We need 480 a year of the part that carries one end of a turning shaft in a panel clamp. The shaft's axis lies 71 mm above a base plate and runs in a pressed-in bronze bush, 8 mm outside and 12 mm long; the base plate has two M4 threads, 17 mm to each side of the axis and square to it. The shaft's shoulder turns just beyond a plane 7.5 mm inward of the line through these threads, there are 34 mm of room to each side along that line and 15 mm outward, and the shaft can push with 200 N along that line.

The 200 N acts 71 mm up, along the line of the two screws, so the post is an upside-down T with its foot along that line.

The foot is 54 mm long and 8 mm thick, the upright 15 × 15 mm. Where they meet, bending is 200 × 63 = 12,600 N mm on 562 mm³, or 22 MPa, far below what 6061 bears. A 3.5 mm radius eases that corner and stays clear of the screw heads. At the far edge of the foot, the screw in tension sees 200 × 71 / 44 = 323 N.

The 15 mm thickness puts the inner face at the shaft's shoulder and holds the whole 12 mm bush. The bore is 7.98 mm, for a light press.

The whole profile is milled in one outline from 15 mm plate, then drilled, tumbled and anodised.

The part in CadQuery (millimetres):

```python
"""Clamp post."""

import cadquery as cq

CLEAR = {3: 3.4, 4: 4.5, 5: 5.5, 6: 6.6, 8: 9}
FIXTURE_THICK = 10
POST_THICK = 15
POST_FOOT = 8
POST_SCREWS = (-17, 17)
CLAMP_AXIS = (44, 81)
CLAMP_JOURNAL = 6

rise = CLAMP_AXIS[1] - FIXTURE_THICK

foot = (
    cq.Workplane("XY")
    .box(2 * 27, POST_THICK, POST_FOOT, centered=(True, True, False))
    .edges("|Y and >Z")
    .fillet(1)
)
post = (
    cq.Workplane("XY")
    .box(2 * 7.5, POST_THICK, rise + 7.5, centered=(True, True, False))
    .edges("|Y and >Z")
    .fillet(6)
    .union(foot)
)
post = (
    post.edges("|Y")
    .edges(cq.selectors.BoxSelector((-8, -1, POST_FOOT - 0.5), (8, 1, POST_FOOT + 0.5)))
    .fillet(3.5)
)

journal = (
    cq.Workplane("XZ")
    .center(0, rise)
    .circle((CLAMP_JOURNAL + 1.98) / 2)
    .extrude(POST_THICK, both=True)
)
screws = (
    cq.Workplane("XY")
    .pushPoints([(x, 0) for x in POST_SCREWS])
    .circle(CLEAR[4] / 2)
    .extrude(POST_FOOT)
)

result = post.cut(journal).cut(screws)
```
